- Two of these cross a transfer cart's frame, one at each end of the battery bay. Yearly need: 120.
- They span 992 mm between side beams, right under an 8 mm deck.
- The face toward the bay must be flat and upright: a hatch ledge is welded along its top.
- From below, a battery tray bolts on with three M10 screws, 30 mm behind that face, at 0 and ±280 mm from mid-span. The tray's rim lies 120 mm under the deck. Tray and batteries weigh about 215 kg, shared by both beams.
- Deck ribs come in from the side away from the bay.
- One beam also carries three M5 cable clips on its flat face, at +270, +45 and -180 mm from mid-span (plus is to the right, seen from the bay), below the ledge.
- Worst load: 24.5 kN at mid-span.

Flat face to the bay, open side to the ribs, a flange to bolt the tray to: that is a channel with its back upright. I saw it from S235 channel, 120 x 55 x 6 mm, 992 mm long. The 120 mm depth brings its lower flange straight onto the tray's rim.

Three 11 mm holes in that flange take the tray's M10 screws, with weld nuts above. The middle one sits at the worst section. There the moment is 24.5 kN x 992 / 4 = 6.1 kN m, and the channel with the hole taken out has about 40 cm³, so some 150 MPa. The tray adds only a few more, and the deck's help is not counted.

Three M5 threads at mid-height of the back hold the cable clips, where bending stress is low. Both beams are drilled alike; on one the threads stay empty.

CAD program (CadQuery, mm):

```python
"""Hatch beam. y runs down, toward the tray, and x to the right as seen from the battery bay; 0 is at mid-span, halfway up the flat face."""

import cadquery as cq

WHEEL_X = 580
PLATE = 8  # deck and frame
BEAM_INSIDE = 152  # between the webs
WEB_IN = WHEEL_X - BEAM_INSIDE / 2 - PLATE
CHANNEL_H, CHANNEL_W, CHANNEL_T = 120, 55, 6  # cross beams
CHANNEL_L = 2 * WEB_IN
TRAY_BOLT_XS = (-280, 0, 280)
TRAY_BOLT_IN = 30
LEAD_CLIP_XS = (270, 45, -180)  # M5 in the hatch beam's back, for the minus lead
CLEAR = {3: 3.4, 4: 4.5, 5: 5.5, 6: 6.6, 8: 9, 10: 11, 12: 13.5}
UP = (True, True, False)


def make_cross_beam():
    """Along x, with its back on z = 0."""
    inside = (
        cq.Workplane("XY", origin=(0, 0, CHANNEL_T))
        .box(CHANNEL_L, CHANNEL_H - 2 * CHANNEL_T, CHANNEL_W, centered=UP)
    )
    return cq.Workplane("XY").box(CHANNEL_L, CHANNEL_H, CHANNEL_W, centered=UP).cut(inside)


beam = (
    make_cross_beam()
    .copyWorkplane(cq.Workplane("XZ", origin=(0, CHANNEL_H / 2, TRAY_BOLT_IN)))
    .pushPoints([(x, 0) for x in TRAY_BOLT_XS])
    .circle(CLEAR[10] / 2)
    .cutBlind(CHANNEL_T)
    .copyWorkplane(cq.Workplane("XY", origin=(0, 0, CHANNEL_T)))
    .pushPoints([(x, 0) for x in LEAD_CLIP_XS])
    .hole(5)  # M5
)

result = beam
```
